A drone's battery, 240 x 196 x 128 mm and 8.8 kg, stands on the rear of a flat deck and is swapped every ten minutes. It needs a seat that locates it and gives a strap, 25 mm wide and 1.5 mm thick, something to pull on. From the pack's centre, x across and y to the rear, eight M5 deck bolts with heads 5 mm high come up at (±25.5, 70), (±25.5, -10), (±89.2, -0.5) and (±107.4, -48.1). A service hatch in the deck, 124 x 47 mm and centred at (0, -44.5), must stay reachable with the pack out. The deck ends 83 mm behind the pack's centre, and beyond 75 mm to either side only 53 mm behind it. The pack rests on four rubber feet, 20 mm across and 8 mm high, at (±85, ±56). Full thrust presses it down at about 2 g, or 170 N, with the spray tank full, and at 3.8 g, or 320 N, with it empty; spray and wash water reach it. Build 600 a year.

At 600 a year a folded sheet needs no tool of its own. I take 1.5 mm 5052-H32, which bends well at a 2 mm inside radius, then anodise it against fertiliser.

The inside measures 245 x 198 mm. That is 1 mm more than the pack at the front and rear, and 2.5 mm on each side, where the strap passes between pack and flange: it is 1.5 mm thick, so 1 mm there would shut it out. The flanges rise to 36 mm, so with the pack on its 8 mm feet they overlap it by 26.5 mm. They stop short of the corners, which leaves four plain bends and lets water out.

The tray overhangs the deck's rear edge by up to 47.5 mm, and the two rear feet are centred 3 mm past it. Even if one pressed only with its far edge, 13 mm out, its 80 N would bend a 20 mm strip of the floor to 140 MPa, under the sheet's yield of about 190 MPa.

The eight holes are 5.5 mm and use the bolts that are there anyway; their 5 mm heads stay 3 mm below the pack. A 130 x 54 mm window lies over the hatch. Each side flange has a 30 x 4 mm slot, 24 mm up, for the strap that pulls the pack down onto its feet.

Left sharp, the laser-cut edges would chafe the strap and cut the hands that swap the pack. So the edges of the strap slots are rounded to 0.5 mm, and I have all others broken by 0.3 mm, both before anodising.

CAD program (build123d, mm):

```python
"""Battery tray."""

import math
from typing import NamedTuple
from build123d import *

ARM_Z = 638                                    # the plane of the six arms; a centre arm's lamp swings 26 clear of the floor
SIDE_X, SIDE_Y, SIDE_SWEEP = 271, 252, 21      # a side arm's hinge, and its angle from the cross axis
CENTRE_Y = 398                                 # a centre arm's hinge
SIDE_LENGTH, CENTRE_LENGTH = 622, 496          # hinge to rotor axis
FRONT_ROLL, REAR_ROLL = 17, 21                 # hinge pins lean, so that folded arms pass each other
FRONT_FOLD, REAR_FOLD, CENTRE_FOLD = 125, 121, 100
CLEAR = {3: 3.4, 4: 4.5, 5: 5.5, 6: 6.6}       # clearance holes
PLATE_T, DECK_GAP = 2.5, 50
LOWER_Z, UPPER_Z = ARM_Z - DECK_GAP / 2 - PLATE_T, ARM_Z + DECK_GAP / 2
LOWER_TOP, DECK_TOP = LOWER_Z + PLATE_T, UPPER_Z + PLATE_T
TANK_Y = -12
HATCH = (124, 47, 165.5)                       # width, depth and distance from the middle: over the arms' plugs
RAIL_X = 169.5
RAIL_W = 25
SIDE_CLAMPS, CENTRE_CLAMPS = (-95, -185), (-118, -198)
CLAMP_PITCH = 51
BOARD_T = 2
BOARD_Y = 159
BOARD_LIFT = 5.5
LEAD_Z = 24
FEED_SOCKETS = [(-20, -20), (20, -6)]
FEED_TAIL = (12, 25)
PLUG_AT = (142, 141)
PLUG = (32, 60, 50)
PLUG_POLES = 14
HUB_LOOM = (48, -204)
UPPER_LOOMS = [(-60, -230), (60, -230)]
METER_X, MANIFOLD_X, MANIFOLD_Y, PIPE_DROP = 72, 120, -234, 13  # a flow meter and a tee under each end of the deck
MOUNT_H = 12
FOOT_H = 8
PIN_Y = 30
CAP_TOP = 89
HUB_PITCH = 78
HUB_H = 13
ROOT_T = 9
WASHER_T = 2
BLADE_Z = CAP_TOP + HUB_H + WASHER_T + ROOT_T / 2
FRONT_BOOM = 35                                # the front arms' booms, swivelled to shorten the folded aircraft
LEG_Y = (-30, 150)
BRACE_Z = 270
HANGER_W = 8
HANGER_HOLES = (20, 53, 86)
RADAR_X, LOW_PUMP_X = 160, 38
PUMP_AT, PUMP_FOOT = (-88, -218), HANGER_HOLES[2] - HANGER_HOLES[0]
CAMERA_Y = -284
SUMP_Z = 318
OUTLET_AT, LEVEL_AT, DRAIN_AT = (-58, 28), (-24, -62), (-20, 78)
PORT_BOSS_H = 10
PACK_W = 240
PACK_D = 196
PACK_Y = 210
TRAY_T, TRAY_BEND, TRAY_H, TRAY_CORNER, STRAP_SLOT = 1.5, 2, 36, 12, (30, 4, 24)
TRAY_HALF = (PACK_W / 2 + 2.5, PACK_D / 2 + 1)  # the strap passes between the pack and each side flange
SLOT_ROUND = 0.5                               # on the strap slots' edges; all others are broken by 0.3, which isn't drawn
TRAY_WINDOW = (0, HATCH[2] - 2 - PACK_Y, 130, 54)
PACK_BOOT, PACK_BOOT_Y, PACK_BOOT_Z = (16, 24, 44), 28, 98  # behind the strap, so that the leads are long enough to pull the plug
POLE_LEADS = (15, 1)


class Arm(NamedTuple):
    name: str
    at: tuple      # the hinge, in plan
    yaw: float     # the way the arm points in flight
    roll: float    # of the hinge about the arm
    fold: float
    hand: int      # 1 turns anticlockwise seen from above, -1 clockwise
    hub: float     # where the rotor has come to rest
    blades: tuple  # how far each folded blade lies off the arm's line
    boom: float = 0  # how far the spray boom is swivelled on its bolt

    @property
    def side(self):
        return self.at[0] != 0

    @property
    def kind(self):
        return "Centre" if not self.side else "Side" if self.at[1] < 0 else "Rear side"

    @property
    def length(self):
        return SIDE_LENGTH if self.side else CENTRE_LENGTH

    @property
    def stub(self):
        return Pos(*self.at, ARM_Z) * Rot(0, 0, self.yaw) * Rot(self.roll, 0, 0)

    @property
    def level(self):
        return Pos(*self.at, ARM_Z) * Rot(0, 0, self.yaw)

    @property
    def upright(self):
        """The stub's frame, turned over if its pin points down."""
        return self.stub * Rot(180 if 90 < self.roll < 270 else 0, 0, 0)

    @property
    def swung(self):
        return self.stub * Pos(0, PIN_Y) * Rot(0, 0, self.fold) * Pos(0, -PIN_Y)

    @property
    def pod(self):
        return self.swung * Pos(self.length, 0) * Rot(-self.roll, 0, 0)

    @property
    def rotor(self):
        return self.pod * Rot(0, 0, self.hub)

    def pivot(self, k):
        return self.rotor * Pos(0, (k - 0.5) * HUB_PITCH)

    def blade(self, k):
        return self.pivot(k) * Pos(0, 0, BLADE_Z) * Rot(0, 0, 180 + self.blades[k] - self.hub)


ARMS = [
    Arm("front", (0, -CENTRE_Y), -90, -90, CENTRE_FOLD, -1, 0, (-1, 4)),
    Arm("front right", (SIDE_X, -SIDE_Y), -SIDE_SWEEP, FRONT_ROLL, FRONT_FOLD, 1, 0, (5, 13), FRONT_BOOM),
    Arm("rear right", (SIDE_X, SIDE_Y), SIDE_SWEEP, 180 + REAR_ROLL, REAR_FOLD, -1, -3, (-8, -2)),
    Arm("rear", (0, CENTRE_Y), 90, -90, CENTRE_FOLD, 1, 0, (-2, 2)),
    Arm("rear left", (-SIDE_X, SIDE_Y), 180 - SIDE_SWEEP, -REAR_ROLL, REAR_FOLD, -1, 6, (6, 12), 10),
    Arm("front left", (-SIDE_X, -SIDE_Y), 180 + SIDE_SWEEP, 180 - FRONT_ROLL, FRONT_FOLD, 1, -3, (-12, -4), -FRONT_BOOM),
]
FLIP = Rot(180, 0, 0)


def tan(degrees):
    return math.tan(math.radians(degrees))


def spot(place, x=0, y=0, z=0):
    """A point of a frame, in the product's coordinates."""
    return [round(v, 3) for v in (place * Pos(x, y, z)).position]


def outline(points, plane=Plane.XY):
    """A face from corners (u, v) or (u, v, radius)."""
    with BuildSketch() as sketch:
        Polygon(*[p[:2] for p in points], align=None)
        for p in points:
            if len(p) > 2 and p[2]:
                fillet(sketch.vertices().sort_by_distance((p[0], p[1], 0))[0], p[2])
    face = sketch.face()
    return plane * (face if face.normal_at().Z > 0 else -face)


def clamp_places(arm):
    return [arm.level * Pos(x, 0) for x in (SIDE_CLAMPS if arm.side else CENTRE_CLAMPS)]


CLAMP_BOLTS = [spot(place, y=s * CLAMP_PITCH / 2)[:2] for arm in ARMS for place in clamp_places(arm) for s in (-1, 1)]
ENDS = [Rot(0, 0, 0), Rot(0, 0, 180)]  # what the front has, the rear has turned round
POTS = [end * Pos(0, -BOARD_Y, LOWER_TOP) * Rot(0, 0, 180) for end in ENDS]
BOARDS = [pot * Pos(0, 0, BOARD_LIFT) for pot in POTS]
METERS, MANIFOLDS = [[end * Pos(x, MANIFOLD_Y, LOWER_Z - PIPE_DROP) for end in ENDS] for x in (METER_X, MANIFOLD_X)]


def in_tray(x, y):
    return abs(x) < PACK_W / 2 and abs(y - PACK_Y) < PACK_D / 2


def make_battery_tray():
    """A pan with four free flanges; the side flanges have a slot for the strap."""
    half_w, half_d = TRAY_HALF
    with BuildPart() as tray:
        for plane, half, run in ((Plane.XZ, half_w, half_d - TRAY_CORNER), (Plane.YZ, half_d, half_w - TRAY_CORNER)):
            section = [(half + TRAY_T, 0, TRAY_BEND + TRAY_T), (half + TRAY_T, TRAY_H), (half, TRAY_H), (half, TRAY_T, TRAY_BEND)]
            extrude(outline(section + [(-p[0], *p[1:]) for p in reversed(section)], plane), run, both=True)
        with BuildSketch():
            with Locations(TRAY_WINDOW[:2]):
                RectangleRounded(*TRAY_WINDOW[2:], 10)
            with Locations(*tray_holes()):
                Circle(CLEAR[5] / 2)
        extrude(amount=TRAY_T, mode=Mode.SUBTRACT)
        with BuildSketch(Plane.YZ):
            with Locations((0, STRAP_SLOT[2])):
                SlotOverall(*STRAP_SLOT[:2])
        extrude(amount=PACK_W, both=True, mode=Mode.SUBTRACT)
        fillet([edge for face in tray.faces().filter_by(Axis.X) for wire in face.inner_wires() for edge in wire.edges()], SLOT_ROUND)
    return tray.part


def tray_holes():
    return [(x, y - PACK_Y) for x, y in CLAMP_BOLTS if in_tray(x, y)]


SMALL_PLUG, SMALL_PLUG_IN = (10, 20), 5
PUMP_R = 26
PUMP_AXIS = -30
LEVEL_DROP = 10
PACK_Z = TRAY_T + FOOT_H
FEED_PLUGS = [[Pos(*spot(board, x, y, BOARD_T)) for x, y in FEED_SOCKETS] for board in BOARDS]  # all four tails look toward the battery's plug
BRACE = Pos(0, LEG_Y[0], BRACE_Z)
PUMPS = [Pos(*PUMP_AT, LOWER_Z - MOUNT_H), BRACE * Pos(LOW_PUMP_X, HANGER_HOLES[0] + PUMP_FOOT / 2, -HANGER_W / 2) * Rot(0, 0, -90)]
MODULES = {"Flight controller": ((0, -240, 0), (73, 54, 18)), "Receiver": ((0, -240, 18), (62, 44, 16)), "Power module": ((-104, -232, 0), (40, 36, 14)), "CAN hub": ((104, -232, 0), (40, 36, 14))}
TANK = Pos(0, TANK_Y)
SUMP_PORTS = [TANK * Pos(x, y, SUMP_Z - PORT_BOSS_H) for x, y in (OUTLET_AT, LEVEL_AT, DRAIN_AT)]
LEVEL_PLUG = SUMP_PORTS[1] * Pos(0, 0, SMALL_PLUG_IN - LEVEL_DROP) * FLIP
MAIN_D = 12
FEED_D = 8.5
SIGNAL_D = 3
POLES = ("red rubber", "black rubber")
CABLES = []


def run(body, size, *corners):
    """Stations of a cable along corners, each rounded to three diameters."""
    points = [Vector(corner) for corner in corners]
    ways = [(b - a).normalized() for a, b in zip(points, points[1:])]
    stations = [(points[0], ways[0])]
    for point, before, after in zip(points[1:], ways, ways[1:]):
        reach = 3 * size * tan(before.get_angle(after) / 2)
        stations += [(point - before * reach, before), (point + after * reach, after)]
    stations.append((points[-1], ways[-1]))
    kept = [s for s, last in zip(stations, [None] + stations) if last is None or (s[0] - last[0]).length > 0.5]
    return [[body, [round(v, 2) for v in point], [round(v, 4) for v in heading]] for point, heading in kept]


def lay(size, finish, *runs):
    CABLES.append({"d": size, "finish": finish, "through": sum(runs, [])})


def fixed(size, finish, *corners):
    lay(size, finish, run("frame", size, *corners))


def spots(place, *points):
    return [spot(place, *point) for point in points]


PAD_Z = LOWER_TOP + BOARD_LIFT + BOARD_T
TAIL_Z = PAD_Z + LEAD_Z + 0.5
BOOT_Z = DECK_TOP + PACK_Z + PACK_BOOT_Z
DUCT_X = RAIL_X - (RAIL_W + FEED_D) / 2  # the liner, a rail and the decks make a shut duct on each side


def from_the_pack(y, height):
    """Forward along the pack's side, and down into the plug."""
    z = BOOT_Z + height
    return [((PACK_W + PACK_BOOT[0]) / 2, PACK_Y + PACK_BOOT_Y, z), (PLUG_AT[0], y, z), (PLUG_AT[0], y, DECK_TOP + PLUG[2])]


def to_the_tail(plug):
    return spots(plug, (FEED_TAIL[1] + 20, 0, LEAD_Z + 0.5), (FEED_TAIL[1], 0, LEAD_Z + 0.5))


for k, (finish, low, high) in enumerate(zip(POLES, (634, 623), (654, TAIL_Z))):
    x, y = PLUG_AT[0], PLUG_AT[1] + (k - 0.5) * PLUG_POLES
    fixed(MAIN_D, finish, *from_the_pack(y, POLE_LEADS[k]))
    fixed(FEED_D, finish, (x - 6, y, DECK_TOP), (x - 6, y, 636), *to_the_tail(FEED_PLUGS[1][k]))
    fixed(FEED_D, finish, (x + 6, y, DECK_TOP), (x + 6, y, low), (DUCT_X, 95, low), (DUCT_X, -139 - 10 * k, high), (90, -139 - 10 * k, TAIL_Z), *to_the_tail(FEED_PLUGS[0][k]))
LEFT, RIGHT = [Pos(x, y) for x, y in UPPER_LOOMS]
FLANK = {name: abs(abs(at[0]) - size[0] / 2) for name, (at, size) in MODULES.items()}  # how far from the middle its sockets are


def up_to(module, grommet, slot, z, height):
    """From height z between the decks, up through a grommet and into the side of a module."""
    x, y, _ = spot(grommet, *slot)
    return [(x, y, z), (x, y, DECK_TOP + height), (math.copysign(FLANK[module], x), y, DECK_TOP + height)]


def plug_lead(plug, out=16):
    return spots(plug, (0, 0, SMALL_PLUG[1]), (0, 0, SMALL_PLUG[1] + out))


def pump_lead(pump):
    return spots(pump, (PUMP_R, 34, PUMP_AXIS), (PUMP_R + 20, 34, PUMP_AXIS))


def up_the_tank(x):
    """From under the sump, up its front."""
    return [(x, -128, 292), (x, -128, 525)]


HUB_WAYS = [
    [(-31, CAMERA_Y, 550), (-31, CAMERA_Y, 525), (-20, -235, 525), (20, -210, 565)],
    [*pump_lead(PUMPS[0]), (-30, -186, 556), (10, -196, 562)],
    [*pump_lead(PUMPS[1]), (56, -74, 236), *up_the_tank(-27), (20, -180, 562)],
    [*plug_lead(LEVEL_PLUG, 10), (-21, -128, 276), (-21, -128, 515), (30, -180, 556)],
    spots(METERS[0], (0, 13, -4), (0, 26, -4), (2, 32, -38), (-18, 32, -38)),
    [(RADAR_X + 10, -42, BRACE_Z - HANGER_HOLES[1] + 6), (RADAR_X + 10, -54, 295), (153, -110, 366), (108, -132, 468), (68, -170, 547)],
]
for k, start in enumerate(HUB_WAYS):
    slot = (1.5 + 3.5 * (k // 3), 3.6 * (k % 3 - 1))
    x, y = HUB_LOOM[0] + slot[0], HUB_LOOM[1] + slot[1]
    fixed(SIGNAL_D, POLES[1], *start, (x, y, 578), (x, y, 620), *up_to("CAN hub", RIGHT, slot, 652, 11 - 4 * (k // 3)))

result = make_battery_tray()
```
